The twelve teeth of a motor stator, joined only at the bore, need a ring round them to close the magnetic path. Please design its sheet, 0.5 mm thick, 64 to a motor and 1.28 million a year.

From the motor's axis: the teeth stand every 30°, are 12 mm wide with parallel sides, and end at 53 mm. The bobbins on them reach out to 51.9 mm. The ring is slid over all of this along the axis. It then goes into a warmed aluminium frame with a 120 H7 bore, which must hold it against 13.8 N m.

The frame reaches about 90 °C in use. Epoxy will be drawn in under vacuum and cured at 150 °C, and has to run the length of the stack beside the frame. The ring carries about 0.32 mWb at its narrowest, over 31 mm of iron.

The outside is 120.09 mm, so the frame grips it cold by up to 0.09 mm. Aluminium outgrows steel by 0.0013 mm per kelvin at this size, and the grip is gone after 68 K. The resin has to take over. Twelve channels, 4 mm wide and 0.8 mm deep, let it run along the frame. It cures at 150 °C, where the frame stands 130 × 0.0013 − 0.09 = 0.08 mm wider than the ring, and fills that gap too. By 90 °C the frame has shrunk onto it by 60 × 0.0013 = 0.08 mm, so the seat is tight and the bond isn't pulled open. The frame's bore is smooth, so the resin keys into the ring but holds the frame only by this grip and its bond. The bond alone would do: 13.8 N m is 230 N at 60 mm, over 12 × 4 × 32 = 1536 mm²: 0.15 N/mm². Epoxy on clean aluminium bears well over 1 N/mm², at 90 °C too.

The inside has a flat for each bobbin at 52 mm, and a notch 12.04 mm wide down to 53.02 mm. Each tooth thus has 0.02 mm a side: enough to slide, little enough not to matter as an air gap.

The channels lie behind the notches, where 7 mm of iron would otherwise stand. That leaves 6.2 mm, the same as at the slot corners, so they add no new neck. There the field is 0.32 mWb/(6.2 × 31) = 1.66 T. The sheet is M400-50A, stamped.

The part in build123d (millimetres):

```python
"""Yoke lamination."""

from math import radians, tan
from build123d import *

SHEET = 0.5
STATOR_D = 120
STATOR_SHRINK = 0.09
TEETH = 12
TOOTH_W, TOOTH_END, TOOTH_PLAY, YOKE_X = 12, 53, 0.02, 52
CHANNEL_W, CHANNEL_DEPTH = 4, 0.8  # lead the resin along the frame, and clock the stack in its fixture


def slope(length, angle):
    return length * tan(radians(angle))


def outline(points, plane=Plane.XY):
    """A closed outline through (x, y) or (x, y, corner radius)."""
    clockwise = sum(a[0] * b[1] - b[0] * a[1] for a, b in zip(points, [*points[1:], points[0]])) < 0
    with BuildSketch(plane) as sketch:
        Polygon(*[point[:2] for point in points[::-1 if clockwise else 1]], align=None)
        for x, y, radius in (point for point in points if len(point) > 2):
            fillet(sketch.vertices().sort_by_distance((x, y, 0))[0], radius)
    return sketch.sketch


HALF_PITCH = 180 / TEETH  # from the middle of a tooth to the middle of a slot
SLOT_CORNER = YOKE_X, slope(YOKE_X, HALF_PITCH)


def round_the_stator(*flank):
    """The outline in which every tooth has this flank on both sides, given from the tooth's end to the middle of the slot."""
    pitch = outline([(0, 0), *[(x, -y, *radius) for x, y, *radius in flank[::-1]], *flank])
    with BuildSketch() as sketch:
        with PolarLocations(0, TEETH):
            add(pitch)
    return sketch.sketch


def channels():
    with BuildSketch() as sketch:
        with PolarLocations(STATOR_D / 2, TEETH):
            RectangleRounded(2 * CHANNEL_DEPTH, CHANNEL_W, 0.5)
    return sketch.sketch


notch = TOOTH_W / 2 + TOOTH_PLAY
with BuildPart() as lamination:
    with BuildSketch():
        Circle((STATOR_D + STATOR_SHRINK) / 2)
        add(round_the_stator((TOOTH_END + TOOTH_PLAY, notch, 0.3), (YOKE_X, notch, 0.3), SLOT_CORNER), mode=Mode.SUBTRACT)
        add(channels(), mode=Mode.SUBTRACT)
    extrude(amount=SHEET)

result = lamination.part
```
